- Closes a small two-stage gearbox at the end of a vacuum roller and keeps its gears in place.
- Datum: motor shaft; x runs toward the output, z along the shafts from the case's back. The case's rim is at z 12.2.
- The rim follows a belt round three circles: radius 13.6 at x 0, 19.6 at x 21.6, 15.5 at x 38.7.
- Three screw seats for ST2.2 (head 4.2 × 1.8) at (7, 16.5), (36, −17.5) and (−13.5, 0): pockets of 7.2 diameter, 1.9 deep.
- Idler at x 21.6: outside radius 16.7, top at z 12.0, on a 2 mm pin that ends at z 13.2. The pin loads this part with up to 11 N.
- Output gear at x 38.7: its hub, 3 to 10.4 diameter, ends at z 7.1. Apart from this part, only a press fit in its bearing stops it sliding out.
- A wall stands at z 14.8.
- Hair and dust outside, grease inside. 100,000 a year.

With only 2.6 mm between rim and wall, the cover is a flat 2 mm ABS plate with nothing standing above it.

- **Ears:** three round ears of 6.8 mm drop 1.9 mm into the case's pockets. They locate the cover and sink the screw heads 0.2 mm below its face.
- **Pin seat:** a 2.05 mm hole, 1.1 mm deep, holds the idler pin's end. 11 N on about 2 × 1 mm is 5.5 MPa, which ABS bears easily.
- **Peg:** a 3.6 mm peg reaches down to z 7.3, 0.2 mm above the output gear's hub, and keeps that gear in. It stands 3.2 mm beyond the gear's centre. On the centre it would hit the idler, whose teeth reach 16.7 mm from a pin only 17.1 mm away.

Everything draws in one direction, so a mould parted on the inner face needs no slides.

The part in CadQuery (millimetres):

```python
"""Roller gear cover."""

from math import acos, cos, radians, sin, tan
import cadquery as cq

DRAFT = 0.6                      # degrees, on ears and peg; the plate's edge and the holes are straight
CLEAR = {2.2: 2.5, 2.9: 3.2}
PIN_SEAT = 2.05
ROLLER_STAGES = [(0.6, 18, 54), (0.6, 15, 42)]
ROLLER_CENTRES = [sum(m * (a + b) / 2 for m, a, b in ROLLER_STAGES[:k]) for k in range(3)]
CASE_W = 12.2
CASE_OUTLINE = [(0, 13.6), (ROLLER_CENTRES[1], 19.6), (ROLLER_CENTRES[2], 15.5)]
CASE_EARS = [(7, 16.5), (36, -17.5), (-13.5, 0)]


def belt(plane, circles):
    """The outline that a belt takes round three circles (x, r) on the x axis."""
    runs = []
    for (xa, ra), (xb, rb) in zip(circles, circles[1:]):
        a = acos((ra - rb) / (xb - xa))
        runs.append([(xa + ra * cos(a), ra * sin(a)), (xb + rb * cos(a), rb * sin(a))])
    flip = lambda p: (p[0], -p[1])
    (p0, p1), (p2, p3) = runs
    (x0, r0), (x1, r1), (x2, r2) = circles
    return (
        plane.moveTo(*p0)
        .lineTo(*p1)
        .threePointArc((x1, r1), p2)
        .lineTo(*p3)
        .threePointArc((x2 + r2, 0), flip(p3))
        .lineTo(*flip(p2))
        .threePointArc((x1, -r1), flip(p1))
        .lineTo(*flip(p0))
        .threePointArc((x0 - r0, 0), p0)
        .close()
    )


def post(x, y, d, a, b):
    """A round post of diameter d at level a, narrowing toward b."""
    height = abs(b - a)
    return cq.Workplane(obj=cq.Solid.makeCone(
        d / 2, d / 2 - height * tan(radians(DRAFT)), height,
        cq.Vector(x, y, a), cq.Vector(0, 0, 1 if b > a else -1),
    ))


def gearbox_lid(outline, ears, width):
    """A gearbox's cover; the ears drop into the case's rim and locate it, and sink the screws' heads."""
    rim = cq.Workplane("XY", origin=(0, 0, width))
    lid = belt(rim, outline).extrude(2)
    for x, y in ears:
        for end in (width - 1.9, width + 2):
            lid = lid.union(post(x, y, 6.8, width, end))
    heads = cq.Workplane("XY", origin=(0, 0, width)).pushPoints(ears).circle(4.6 / 2).extrude(2)
    screws = cq.Workplane("XY").pushPoints(ears).circle(CLEAR[2.2] / 2).extrude(width)
    return lid.cut(heads).cut(screws)


pin = cq.Workplane("XY").center(ROLLER_CENTRES[1], 0).circle(PIN_SEAT / 2).extrude(CASE_W + 1.1)

result = (
    gearbox_lid(CASE_OUTLINE, CASE_EARS, CASE_W)
    .union(post(ROLLER_CENTRES[2] + 3.2, 0, 3.6, CASE_W + 0.5, 7.3))   # the peg keeps the output gear in
    .cut(pin)
)
```
